- Upper support for the two folding blades of a drone propeller. Datum: the hub's blade seats; heights upward.
- Blades turn on hollow 8 mm steel dowels, 35 mm either side of the rotor axis. The dowels are held below by the hub and end at 12 mm, the last 0.3 mm bevelled. An M6 bolt, tightened to 5 N m, passes through each and clamps this part down on it.
- Blade eye and washers stack to 10 mm; the upper washer is 25 mm across. The eye is 27 mm across; the blade is 26 mm wide beside the dowel and 28 mm at 20 mm from its axis.
- Between the blades the hub's plate lies at -3 mm. Screw heads, 7 mm across, stand on it at (±9, ±12.5).
- Each blade pulls outward with up to 4.4 kN, shared with the hub.
- Blades must swing 95° each way, stop before 130°, and stay where they are put.
- 8,000 a year, outdoors.

Held only from below, each dowel would be bent by its blade. A bridge across both tops takes half of each pull, 2.2 kN, and the two pulls cancel along it. Over the weakest section, about 90 mm² at the O-ring groove, that is 24 MPa. The pull enters at the seats, about 2.5 mm below the middle of this section. If the dowels did nothing to hold the bridge straight, bending would add about 75 MPa at the underside; the sum, about 100 MPa, is still below the casting's yield of about 160 MPa.

It is die cast, and only the two dowel seats are milled, so that their 70 mm spacing matches the hub. Upright rims on the two round ends would drag in the die over their 2.2 mm of height, so they have 3° of draft, 0.1 mm on the radius. The seats are 8.05 mm wide and 1.8 mm deep, of which the dowels' bevelled ends leave 1.5 mm to bear. Without counting friction they bear about 180 MPa at top speed, above the casting's yield. Each bolt clamps with about 4.2 kN; at a friction of 0.15 that takes 0.6 kN of the pull and leaves about 130 MPa. The seats thus rely on the bolts' grip, so an overspeed test must confirm them.

The underside stands 0.2 mm above the washers, so the bolts clamp dowels and not blades. A groove 1.4 mm deep round each seat holds a 2 mm O-ring, which presses the washer and sets the friction.

A hollow block in the middle, 34 x 14 mm, reaches down between the screw heads to 0.8 mm above the hub. It stops a blade that swings too far, at about 118°.

CAD program (FreeCAD, mm):

```python
"""Prop bridge, modelled with z = 0 at its underside, 10.2 mm above the hub's blade seats.

The constants ending in _Z are heights above a level 89 mm below those seats.
"""

import math
import FreeCAD as App
import Part
from FreeCAD import Vector

BLADE_PIVOT, EYE_D, EYE_H, WASHER_T = 35, 27, 8, 1
HUB_PLATE_Z, HUB_SEAT_Z = 86, 89
BLADE_Z = HUB_SEAT_Z + WASHER_T + EYE_H / 2
NIP_RING = 16
NIP_GROOVE = (2.6, 1.4)
NIP_GAP = 0.2
BRIDGE_Z, BRIDGE_H, BRIDGE_RECESS = BLADE_Z + EYE_H / 2 + WASHER_T + NIP_GAP, 7, 1.5
DOWEL_L = 14
DOWEL_SEAT = 8.05
DOWEL_Z = HUB_SEAT_Z - 2


def oblong(x, y, z, r=0):
    """The wire at height z from -x to x and -y to y, with corner radius r."""
    if not r:
        return Part.makePolygon([Vector(-x, -y, z), Vector(x, -y, z), Vector(x, y, z), Vector(-x, y, z), Vector(-x, -y, z)])
    k = r * (1 - math.sqrt(0.5))
    return Part.Wire([
        Part.LineSegment(Vector(-x + r, -y, z), Vector(x - r, -y, z)).toShape(),
        Part.Arc(Vector(x - r, -y, z), Vector(x - k, -y + k, z), Vector(x, -y + r, z)).toShape(),
        Part.LineSegment(Vector(x, -y + r, z), Vector(x, y - r, z)).toShape(),
        Part.Arc(Vector(x, y - r, z), Vector(x - k, y - k, z), Vector(x - r, y, z)).toShape(),
        Part.LineSegment(Vector(x - r, y, z), Vector(-x + r, y, z)).toShape(),
        Part.Arc(Vector(-x + r, y, z), Vector(-x + k, y - k, z), Vector(-x, y - r, z)).toShape(),
        Part.LineSegment(Vector(-x, y - r, z), Vector(-x, -y + r, z)).toShape(),
        Part.Arc(Vector(-x, -y + r, z), Vector(-x + k, -y + k, z), Vector(-x + r, -y, z)).toShape(),
    ])


def stack(x, y, levels, r=0):
    """The outline carried through levels of (height, inset)."""
    return Part.makeLoft([oblong(x - d, y - d, z, r and r - d) for z, d in levels], True, True)


def pad(x, y, r, z0, z1, draft):
    return stack(x, y, [(z0, 0), (z1, abs(z1 - z0) * math.tan(math.radians(draft)))], r)


def turned(x, profile):
    """The profile (radius, height) turned about the upright axis at x."""
    cones = [Part.makeCone(r0, r1, z1 - z0, Vector(x, 0, z0)) for (r0, z0), (r1, z1) in zip(profile, profile[1:])]
    return cones[0].multiFuse(cones[1:]) if len(cones) > 1 else cones[0]


PIVOTS = (-BLADE_PIVOT, BLADE_PIVOT)
BRIDGE_SOCKET = DOWEL_Z + DOWEL_L - BRIDGE_Z


def prop_bridge_casting():
    drop, spigot, (wide, deep) = HUB_PLATE_Z + 0.8 - BRIDGE_Z, NIP_RING / 2 + 0.2, NIP_GROOVE
    p = stack(BLADE_PIVOT, 9.5, [(0, 0), (3, 0.2), (4.5, 0.8)])
    for x in PIVOTS:
        p = p.fuse(turned(x, [(EYE_D / 2, 0), (EYE_D / 2 - 0.12, 2.2), (EYE_D / 2 - 0.3, 3.3), (EYE_D / 2 - 1.6, 4.5)])).removeSplitter()
    p = p.fuse(pad(BLADE_PIVOT + 8.2, 8.2, 8.1, 4.5, BRIDGE_H, 15)).removeSplitter()
    p = p.cut(pad(BLADE_PIVOT + 5.8, 5.8, 5.7, BRIDGE_H, BRIDGE_H - BRIDGE_RECESS, 15))
    p = p.fuse(pad(17, 7, 2, 0, drop, 2)).removeSplitter()
    p = p.cut(pad(13.5, 3.8, 1.5, drop, 1, 3))
    for x in PIVOTS:
        p = p.cut(turned(x, [(6.3 / 2, 0), (6.3 / 2 + BRIDGE_H * math.tan(math.radians(1)), BRIDGE_H)]))
        groove = turned(x, [(spigot + wide + 0.1, 0), (spigot + wide, deep)])
        p = p.cut(groove.cut(turned(x, [(spigot - 0.1, 0), (spigot, deep)])))
    return p


def make_prop_bridge():
    p = prop_bridge_casting()
    for x in PIVOTS:
        p = p.cut(Part.makeCylinder(DOWEL_SEAT / 2, BRIDGE_SOCKET, Vector(x, 0, 0)))
    return p.removeSplitter()


result = make_prop_bridge()
Part.show(result)
```
